Where the motor lead leaves a pool robot's shell, it passes a hole that is much too large for it, because the lead's 16 mm plug has to go through first. Please close that hole round the lead. We need 4,000 a year.

Datum: the hole's inner end is z 0, and z runs outward. The hole is 16.85 mm across at z 6 and widens by 0.6 degrees a side toward both ends. The shell's outside lies about 10 mm up, slightly sloping. The lead is 9 mm thick and stands upright here, and begins to bend aside at about z 20. The space inside is under the pump's suction, so an open gap draws in unfiltered water. The piece is threaded onto the lead before the lead is connected, and fitted from outside by hand. It sees sun and chlorine.

It has to give way when it is pushed in and then hold, which calls for an elastomer. TPU does that and can be moulded in the shop's ordinary machines. It must be a polyether grade with a UV stabiliser, because polyester grades break down in water.

At its inner end is a barb 18.5 mm across with a sloped lead-in. It folds through the 16.85 mm neck and opens behind the hole's inner end. Above it the body is 17 mm and tapers slightly, so it lies snug in the neck. A 17.8 mm bead above the shell keeps it from being pushed right through.

From the bead the outside narrows to a thin lip at z 23. There the bore is 9.2 mm, 0.1 mm clear of the lead all round. That leaves about 3 mm² open, where the bare hole would leave 160. Inside, the bore widens to 11.8 mm at the bottom, which gives the barb room to fold and lets the core draw out. The mould parts at the barb. In the outer half the bead then stands about 0.5 mm a side proud of the body below it, so the core is drawn first, and the bead gives inward as the boot is stripped out.

The model, in CadQuery:

```python
"""Cable boot. Sits on the motor lead, and is pushed into the shell from outside.

z runs outward as in the brief, but the hole's inner end, the brief's z 0, is at z 242 here (BOOT_SEAT_Z).
"""

import math
import cadquery as cq

DRAFT = 0.6  # degrees on mouldings
BOOT_D = 17
BOOT_SEAT_Z = 242
BOOT_TOP = 265
LEAD_D = 9


def lean(length, angle=DRAFT):
    """How far a drafted face moves over a length."""
    return abs(length) * math.tan(math.radians(angle))


def turned(profile):
    """A profile of (radius, z) corners, revolved about z."""
    return cq.Workplane("XZ").polyline(profile).close().revolve(360, (0, 0, 0), (0, 1, 0))


r, lead, bead = BOOT_D / 2, LEAD_D / 2 + 0.1, BOOT_SEAT_Z + 13
boot = turned([
    (r - 2.6, BOOT_SEAT_Z - 2.5),
    (r - 0.6, BOOT_SEAT_Z - 2.5),
    (r + 0.7, BOOT_SEAT_Z - 0.5),
    (r + 0.75, BOOT_SEAT_Z),
    (r, BOOT_SEAT_Z),
    (r - lean(bead - BOOT_SEAT_Z), bead),
    (r + 0.4, bead + 0.4),
    (r + 0.4, bead + 1),
    (lead + 1.2, BOOT_TOP),
    (lead, BOOT_TOP),
])

result = boot
```
